In a hand feeder, paste comes from a hopper behind, is drawn into an upright clear tube by a piston and is then pushed out below. You design the block that joins the three.

Datum: the tube's axis and the platform under the block. The tube is acrylic, 50 mm outside and 44 mm bore; its foot lies 37 mm up. The 43.8 mm piston stops on your floor at 22 mm. The hopper's flat wall lies 38 mm behind the axis, with a 12 mm hole 25 mm up and M4 screws at ±23 mm, 19 mm up. A silicone disc, 26 × 3 mm, seals there; its 16 mm leaf swings inward.

Below, an M12 × 1 nipple with a 15 mm hexagon takes a 16 mm hose, whose ear clamp is closed with pincers from the left. M4 screws come up at ±40 / ±22 mm, and at 24 mm right / ±8 mm.

A 200 N push makes 0.13 MPa; a 200 N pull lifts the tube. 5 a year.

The tube is acrylic, so I mill the block from acrylic too, and the two can be glued. The socket is 50.3 mm wide and 8 mm deep. A 200 N pull puts 200 / (π × 50 × 8) = 0.16 MPa on the glue.

The foot is 100 mm wide and 22 mm high, which gives the M4 screws from below 13 mm of thread. Above it a narrower boss, 58 mm across, rises to 45 mm. The bore below the socket is 44.6 mm, so that a slightly offset tube never leaves a step in the piston's way.

At the back, a seat 2.4 mm deep squeezes the 3 mm silicone disc by a fifth when the hopper is screwed on. Behind it a 20 mm chamber lets the leaf swing.

From below, a 24 mm well, 12 mm deep, hides the nipple's hexagon and leaves 10 mm of floor for its thread. The well is open to the left, for the pincers.

The model, in CadQuery:

```python
"""Feed head. Takes the barrel on top, the hopper's flap valve behind and the outlet nipple below."""

import cadquery as cq

CORE = {3: 2.5, 4: 3.3, 5: 4.2, 6: 5, 8: 6.8}
PITCH = {3: 0.5, 4: 0.7, 5: 0.8, 6: 1, 8: 1.25}
BOSS_D, HEAD_W, HEAD_FOOT_H, HEAD_H, HEAD_BACK, HEAD_R = 58, 100, 22, 45, 38, 3
HEAD_SCREWS, HEAD_SCREW_DEPTH = [(x, y) for x in (-40, 40) for y in (-22, 22)], 13
BARREL_D = 50
BARREL_BORE = 44
SOCKET_DEPTH = 8
HEAD_FLOOR = 22
SOCKET_D, HEAD_BORE = BARREL_D + 0.3, BARREL_BORE + 0.6  # room for the tube's outside as drawn by its maker
NIPPLE_M = 12
NIPPLE_WELL_D = 24
NIPPLE_WELL = 12
FILL_Z = 25
FLAP_ROOM_D = 20
FLAP_ROOM = 24
FLAP_D = 26
FLAP_SEAT = 2.4
FLAP_SEAT_D = FLAP_D + 0.4
HOPPER_SCREWS = [(x, 19) for x in (-23, 23)]
DOWN_D = 16
ANVIL_SCREWS = [(16, y) for y in (-8, 8)]
ANVIL_X = DOWN_D / 2
ANVIL_HOLES = [(ANVIL_X + x, y) for x, y in ANVIL_SCREWS]


def hole(face, points, d, depth):
    """Flat-bottomed holes at the points, along the normal of the face's workplane."""
    return face.pushPoints(points).circle(d / 2).extrude(depth)


def tapped(face, points, m, depth):
    """A blind thread, drilled three pitches deeper."""
    return hole(face, points, m, depth).union(hole(face, points, CORE[m], depth + 3 * PITCH[m]))


def head():
    r = BOSS_D / 2
    return (
        cq.Workplane("XY")
        .center(0, (HEAD_BACK - r) / 2)
        .rect(HEAD_W, HEAD_BACK + r)
        .extrude(HEAD_FOOT_H)
        .edges("|Z")
        .fillet(HEAD_R)
    )


def boss():
    r = BOSS_D / 2
    return (
        cq.Workplane("XY")
        .moveTo(-r, 0)
        .threePointArc((0, -r), (r, 0))
        .lineTo(r, HEAD_BACK)
        .lineTo(-r, HEAD_BACK)
        .close()
        .extrude(HEAD_H)
        .edges("|Z and >Y")
        .fillet(HEAD_R)
    )


# Each workplane looks into the head
top = cq.Workplane(cq.Plane(origin=(0, 0, HEAD_H), xDir=(1, 0, 0), normal=(0, 0, -1)))
bottom = cq.Workplane("XY")
back = cq.Workplane("XZ", origin=(0, HEAD_BACK, 0))

result = (
    head()
    .union(boss())
    .cut(hole(top, [(0, 0)], SOCKET_D, SOCKET_DEPTH))
    .cut(hole(top, [(0, 0)], HEAD_BORE, HEAD_H - HEAD_FLOOR))
    .cut(hole(bottom, [(0, 0)], NIPPLE_WELL_D, NIPPLE_WELL))
    .cut(hole(bottom, [(0, 0)], NIPPLE_M, HEAD_FLOOR))
    # The well is open to the left, for the pincers that close the hose's clamp
    .cut(
        cq.Workplane("XY")
        .center(-HEAD_W / 4, 0)
        .rect(HEAD_W / 2, NIPPLE_WELL_D)
        .extrude(NIPPLE_WELL)
    )
    .cut(hole(back, [(0, FILL_Z)], FLAP_SEAT_D, FLAP_SEAT))
    .cut(hole(back, [(0, FILL_Z)], FLAP_ROOM_D, FLAP_ROOM))
    .cut(tapped(back, HOPPER_SCREWS, 4, HEAD_SCREW_DEPTH))
    .cut(tapped(bottom, HEAD_SCREWS + ANVIL_HOLES, 4, HEAD_SCREW_DEPTH))
)
```
